Two motor leads leave a suction chamber through a notch in its plastic wall. Something has to fill that notch round them.

- Notch: 5.6 mm wide at its bottom and 5.2 mm deep, open at the wall's rim. The wall is 2.1 to 2.2 mm thick there.
- Leads: 1.2 mm across, side by side 2.4 mm apart, their centres 4.0 mm above the notch's bottom.
- The leads arrive with a connector on, which is wider than the notch.
- A soft foam gasket, 2 mm thick, is then pressed down on the rim to 1.4 mm.
- The chamber is 2,900 Pa below the room; the air in it is damp.
- It is fitted by hand, before the leads, and must stay put until the gasket closes.
- 120,000 a year.

The connector can't pass through a closed hole, so the leads have to be laid in from above. That gives a plug with two open grooves, each 1.2 mm wide and with centres 2.4 mm apart, which the foam gasket is to close from the top.

With their centres at the brief's 4.0 mm, the leads' tops would lie 0.6 mm below the rim, which the foam would only just reach if it swelled back to its full 2 mm, and in a 1.2 mm groove it can't; a gap up to 0.55 mm high would stay open over each lead and leak. So the grooves' floors lie 4.0 mm above the notch's bottom. That puts the leads' centres at 4.6 mm and their tops at 5.2 mm, level with the rim, and the foam is pressed onto them as far as onto the wall. The designer of the wiring is asked to lead them through 0.6 mm higher than the brief has them.

Silicone takes up the tolerances of the notch and stands the damp. It is pressed in a simple shut mould.

The middle is 6.3 mm wide for a 5.6 mm notch and reaches 0.3 mm below its bottom, so it is squeezed on three sides. That also presses the grooves' sides against the leads, and narrows the wedges beside their tops that the foam has to fill. Its top stays 0.05 mm under the rim, where the gasket still bears on it without being lifted off the wall beside it.

A flange on each face, 7.6 mm wide, overlaps the wall, with 2.5 mm between the two. They keep the plug from being sucked inward or pulled out by the leads while the chamber is still open.

CAD program (FreeCAD, mm):

```python
"""Wire seal. Fills the notch in the chamber wall. The leads are laid into its two grooves, which are open toward the gasket. Z runs along the leads and Y toward the wall's rim; the origin is midway through the wall, 2.6 mm above the notch's bottom."""

import FreeCAD as App
import Part
from FreeCAD import Vector

RIM_Z = 33.6
PORT_W = 5.6
PORT_Z = 28.4
WIRE_GAP = 2.4
WIRE_D = 1.2
WIRE_Z = 33  # the leads' tops lie level with the rim, so that the gasket is pressed onto them


def oblong(x0, x1, y0, y1, root, tip, corner=0):
    """An oblong plan raised from the height root to the height tip."""
    solid = Part.makeBox(x1 - x0, y1 - y0, abs(tip - root), Vector(x0, y0, min(root, tip)))
    if corner:
        solid = solid.makeFillet(corner, [e for e in solid.Edges if e.BoundBox.ZLength > 0.5])
    return solid


def groove(x, y, root, tip):
    """A round-bottomed groove about the axis at x, y, open toward +Y."""
    r, top = WIRE_D / 2, y + 2
    left, right = Vector(x - r, y, root), Vector(x + r, y, root)
    bottom = Part.Arc(left, Vector(x, y - r, root), right).toShape()
    sides = Part.makePolygon([right, Vector(x + r, top, root), Vector(x - r, top, root), left])
    return Part.Face(Part.Wire([bottom] + sides.Edges)).extrude(Vector(0, 0, tip - root))


high, wires = RIM_Z - PORT_Z, WIRE_Z - (PORT_Z + RIM_Z) / 2
seal = oblong(-PORT_W / 2 - 0.35, PORT_W / 2 + 0.35, -high / 2 - 0.3, high / 2 - 0.05, -1.3, 1.3)
for side in (1, -1):
    seal = seal.fuse(oblong(-PORT_W / 2 - 1, PORT_W / 2 + 1, -high / 2 - 1.2, high / 2 - 0.7, side * 1.25, side * 2.3, 0.6))
seal = seal.removeSplitter()
grooves = [groove(x, wires, -2.3, 2.3) for x in (WIRE_GAP / 2, -WIRE_GAP / 2)]
seal = seal.cut(grooves)

result = seal
Part.show(result)
```
